- Carries a motor at the end of a drone arm, with its wires inside.
- x = 0 is the fold's pivot, measured outward; the motor shaft stands at x = 660. Looking outward, the shaft's top leans 6° to the left.
- Inner end: bonded into a socket, 36.15 bore, from x = 44 to 80. A level 3 mm pin crosses it at x = 75.
- Outer end: clamped in a 36 mm saddle from x = 526 to 595. A 4 mm dowel enters from below at x = 534, in line with the leaning shaft.
- Wires leave on top at x = 484, in the same line, through a 20 mm rubber collar.
- A locking sleeve of 37 mm bore slides along the outside.
- Load: 132 N upward at the motor; tip movement below 10 mm.
- Outdoors, wet. 20,000 a year, at low cost.

Socket, saddle and sleeve set the outside at 36 mm, which leaves wall and material to choose. Carbon fibre would be lighter, but the brief asks for low cost, so the tube is 6061-T6 with a 1.2 mm wall.

The largest moment is where the tube leaves its socket: 132 N × 580 mm = 76.6 N m, or 69 MPa. The tip bends about 6 mm. At the 20 mm wire hole the moment has dropped to 23 N m, so the cut section sees less, about 38 MPa before the local rise at the hole's edge.

The tube is sawn to 560 mm, from x = 44 to 604, and weighs about 0.2 kg. All holes are drilled in one jig. This matters, since the pin hole is level while the wire and dowel holes lean 6°; together they set the motor's angle with no adjustment. The pin hole lies where upward bending strains the wall least. The dowel hole is 4.1 mm.

The model, in build123d:

```python
"""Long arm tube CW."""

import math
from build123d import *

DRAFT = 1.5
MOTOR_ROLL = 6
LONG_ARM = 660
TUBE_D, TUBE_WALL = 36, 1.2
TUBE_START, TUBE_SHORT_OF_MOTOR = 44, 56
CROSS_PIN_AT = 75
CROSS_PIN_D = 3
WIRE_HOLE_X, WIRE_HOLE_D = -176, 20
DOWEL_X = -126
DOWEL_HOLE = 4.1
ADD = Mode.ADD
CUT = Mode.SUBTRACT
ALONG_X = Plane.YZ  # its x, y, z are y, z, x
ALONG_Y = Plane.ZX  # its x, y, z are z, x, y


def tan(degrees):
    return math.tan(math.radians(degrees))


def turned(profile, spots=((0, 0),), on=Plane.XY, mode=ADD):
    """A profile of (diameter, z) revolved about the plane's normal at each spot."""
    section = Face(Wire.make_polygon([(d / 2, 0, z) for d, z in profile]))
    solid = Solid.revolve(section, 360, Axis.Z)
    return BasePartObject(Part([on.location * Pos(*spot) * solid for spot in spots]), mode=mode)


def pegs(spots, d, z0, z1, draft=DRAFT, on=Plane.XY, mode=ADD):
    """Round bosses or cored holes, d across at z0 and narrowing toward z1."""
    return turned([(0, z0), (d, z0), (d - 2 * abs(z1 - z0) * tan(draft), z1), (0, z1)], spots, on, mode)


def holes(spots, d, z0, z1, on=Plane.XY):
    return pegs(spots, d, z0, z1, 0, on, CUT)


def rod(d, z0, z1, bore=0, at=(0, 0), on=Plane.XY, mode=ADD):
    return turned([(bore, z0), (d, z0), (d, z1), (bore, z1)], [at], on, mode)


length = LONG_ARM
roll = -MOTOR_ROLL

motor = Plane(Pos(length) * Rot(X=roll))
with BuildPart() as tube:
    rod(TUBE_D, TUBE_START, length - TUBE_SHORT_OF_MOTOR, TUBE_D - 2 * TUBE_WALL, on=ALONG_X)
    holes([(0, CROSS_PIN_AT)], CROSS_PIN_D, -20, 20, ALONG_Y)
    holes([(WIRE_HOLE_X, 0)], WIRE_HOLE_D, 0, TUBE_D, motor)
    holes([(DOWEL_X, 0)], DOWEL_HOLE, -TUBE_D, 0, motor)

result = tube.part
```
